Design the back wall of the lower half of a hinged wooden case, 158 mm long and 15 mm high. Heights are from the underside, depths from the outer face. A 3 mm panel lies flush below, its edge 4.3 mm deep and hidden from behind. Side walls 8 mm thick, flush with the ends, butt against it at 4 mm depth; a tray starts at 8.5 mm.

Two hinges sit 41.5 mm either side of the middle, their axis 1.1 mm outside the outer face and 16 mm up. Each has a leaf 24 mm long and 0.91 mm thick, reaching 7.5 mm deep, with its top level with the rim, and a pin 25.6 mm long over its heads. Stop lugs sweep a 2.62 mm radius about the axis, up to 10.4 mm from the hinge's middle. Screws of 1.7 mm enter 7.1 mm, at 4.5 mm depth and 8 mm either side of that middle. A push on the lid puts 300 N·mm on each hinge. Yearly need: 100,000.

The hinges settle most of this rail. I make it from moulded pine strip, 8 mm thick, so that the leaf, which reaches 7.5 mm deep, does not stand out inside. Two recesses, 27 mm long and 0.91 mm deep, sink the leaves level with the rim and clear the pin heads by 0.7 mm at each end.

The stop lugs would strike the recess floor, so a cutter of 15.875 mm takes a further step at the back, 1 mm into the rail and 1 mm deeper. Its floor is 2.91 mm below the axis, about 0.3 mm clear of the lugs.

Pilots of 1.1 mm go 8 mm down from the recess. They end 3 mm above the panel's rebate, so the screws stay in solid wood. That rebate and the routed ends leave a 4 mm lip, which hides the panel and squares the side walls for gluing.

CAD program (CadQuery, mm):

```python
"""Base rear rail."""

import cadquery as cq

LENGTH = 158
BASE_H = 15
RAIL_T = 8
LAP = 4  # what a rebate leaves of a rail
EDGE_R = 1
PANEL_T = 3
HINGE_PILOT, HINGE_PILOT_DEPTH = 1.1, 8
LEAF_T = 0.91
PIN_PLAY, END_PLAY = 0.2, 0.2
HINGE_X = 41.5
HINGE_L = 24
HINGE_PIN = (1.8, HINGE_L + END_PLAY, 3, 0.7)  # diameter, grip, head diameter, head height
KNUCKLE_IN = (HINGE_PIN[0] + PIN_PLAY) / 2
KNUCKLE_OUT = KNUCKLE_IN + LEAF_T
AXIS_BACK, AXIS_UP = 1.1, 1  # from the base's rear rim edge
RECESS_L = 27
LUG_ROOM, LUG_ROOM_L, CUTTER_D = 1, 19, 15.875  # step at the back of each recess, where the lugs pass
BASE_RECESS = KNUCKLE_OUT - AXIS_UP
LEAF_HOLE_X = 8
HINGE_SCREW_Y = 4.5
LEAF_HOLES = [(x, -AXIS_BACK - HINGE_SCREW_Y) for x in (-LEAF_HOLE_X, LEAF_HOLE_X)]
HINGE_SCREW_XS = sorted(side * HINGE_X + x for side in (-1, 1) for x, _ in LEAF_HOLES)
ON_PLANE = (True, False, False)


def rail(length, height):
    wood = (
        cq.Workplane("XY")
        .box(length, RAIL_T, height, centered=ON_PLANE)
        .faces("<Y")
        .edges()
        .fillet(EDGE_R)
    )
    # rebate for the panel
    rebate = cq.Workplane("XY", origin=(0, LAP, 0)).box(length, RAIL_T, PANEL_T, centered=ON_PLANE)
    laps = (
        cq.Workplane("XY")
        .pushPoints([(-length / 2, LAP), (length / 2, LAP)])
        .box(2 * RAIL_T, RAIL_T, height, centered=ON_PLANE)
    )
    return wood.cut(rebate).cut(laps)


height = BASE_H
recess = BASE_RECESS

recesses = (
    cq.Workplane("XY", origin=(0, 0, height - recess))
    .pushPoints([(x, 0) for x in (-HINGE_X, HINGE_X)])
    .box(RECESS_L, RAIL_T, recess, centered=ON_PLANE)
)
lug_room = (
    cq.Workplane("XY", origin=(0, 0, height))
    .pushPoints([(x, LUG_ROOM - CUTTER_D / 2) for x in (-HINGE_X, HINGE_X)])
    .slot2D(LUG_ROOM_L + CUTTER_D, CUTTER_D)
    .extrude(-recess - LUG_ROOM)
)
pilots = (
    cq.Workplane("XY", origin=(0, 0, height - recess))
    .pushPoints([(x, HINGE_SCREW_Y) for x in HINGE_SCREW_XS])
    .circle(HINGE_PILOT / 2)
    .extrude(-HINGE_PILOT_DEPTH)
)

result = rail(LENGTH, height).cut(recesses).cut(lug_room).cut(pilots)
```
